Wanted: the lamination for the 176 mm stator stack of an eight-pole servo motor, 6,000 motors a year.

- The rotor is 84.8 mm across and must never touch. The gap field is about 0.95 T and alternates at 300 Hz at full speed.
- 36 slots, each for 28 wires of 1.25 mm, a 0.5 mm liner and a 1 mm wedge that closes the mouth. The wires enter through the mouth one by one.
- An aluminium housing, bored to between 139.853 and 139.893 mm, is shrunk on and needs at least 0.2 mm of interference.
- Two 4 mm dog points key the stack. They reach in to 67.7 mm from the axis, measured square to the top, 6 mm to one side of the centre line.
- The sheets are joined into a stack before winding, without the joints standing out of the bore or the outside.
- Cooling is by still air, so iron loss matters.

At 300 Hz eddy loss rules, and it grows with the square of thickness. I take 0.35 mm M270-35A, which makes 503 sheets a stack. Three million a year pay for a progressive die.

The bore is 86 mm, for 0.6 mm of clearance a side. The outside is 140.1 mm, which gives the housing its grip. Teeth are parallel and 3.9 mm wide: a slot pitch of 7.5 mm at the bore puts them at 0.95 x 7.5 / 3.9 = 1.8 T, near saturation but leaving the most room for copper. Slots end at a radius of 63 mm, with 7 mm of iron behind them. The mouth is 2.4 mm, wide enough for one wire at a time.

Four grooves of 1.5 mm radius round the outside take weld seams below the surface. They and the 4.2 mm key notch lie behind teeth, where the iron is deepest.

CAD program (build123d, mm):

```python
"""Stator sheet."""

from math import cos, radians, tan
from build123d import *

STATOR_SHEET_T = 0.35
STATOR_D, STATOR_GRIP, STATOR_BORE = 140, 0.1, 86
SLOTS, TOOTH_W, SLOT_MOUTH, SLOT_LIP, SLOT_TOP, SLOT_FOOT, SLOT_FILLET = 36, 3.9, 2.4, 0.8, 44.3, 63, 1.5
SLOT_PITCH = 360 / SLOTS
SEAMS, SEAM_R = 4, 1.5  # grooves for the welds along the stack
KEY_Y = -6
KEY_W = 4.2
KEY_FLOOR = 67.7


def square(w, h=None):
    """The corners of a centred rectangle."""
    return [(i * w / 2, j * (h or w) / 2) for i, j in ((1, 1), (-1, 1), (-1, -1), (1, -1))]


def figure(points, plane=Plane.XY):
    """A polygon on a plane; a third number rounds that corner."""
    if sum(a[0] * b[1] - b[0] * a[1] for a, b in zip(points, points[1:] + points[:1])) < 0:
        points = points[::-1]
    with BuildSketch(plane) as sketch:
        Polygon(*[p[:2] for p in points], align=None)
        for x, y, radius in (p for p in points if len(p) == 3):
            fillet(sketch.vertices().sort_by_distance((x, y, 0))[0], radius)
    return sketch.sketch


def annulus(outer, inner, z=0):
    with BuildSketch(Plane.XY.offset(z)) as sketch:
        Circle(outer / 2)
        Circle(inner / 2, mode=Mode.SUBTRACT)
    return sketch.sketch


def slot_half(r, inset=0):
    """Half the width of a slot between parallel teeth."""
    return r * tan(radians(SLOT_PITCH / 2)) - (TOOTH_W / 2 + inset) / cos(radians(SLOT_PITCH / 2))


def slot_points():
    side = [(STATOR_BORE / 2 - 1, SLOT_MOUTH / 2), (STATOR_BORE / 2 + SLOT_LIP, SLOT_MOUTH / 2, 0.3),
            (SLOT_TOP - 0.1, slot_half(SLOT_TOP - 0.1), 0.3), (SLOT_FOOT, slot_half(SLOT_FOOT), SLOT_FILLET)]
    return side + [(p[0], -p[1], *p[2:]) for p in side[::-1]]


KEY_NOTCH = [(KEY_Y + x, KEY_FLOOR + 1.5 + y) for x, y in square(KEY_W, 3)]

with BuildPart() as sheet:
    with BuildSketch():
        add(annulus(STATOR_D + STATOR_GRIP, STATOR_BORE))
        with PolarLocations(0, SLOTS):
            add(figure(slot_points()), mode=Mode.SUBTRACT)
        with PolarLocations(STATOR_D / 2, SEAMS, 45):
            Circle(SEAM_R, mode=Mode.SUBTRACT)
        add(figure(KEY_NOTCH), mode=Mode.SUBTRACT)
    extrude(amount=STATOR_SHEET_T)

result = sheet.part
```
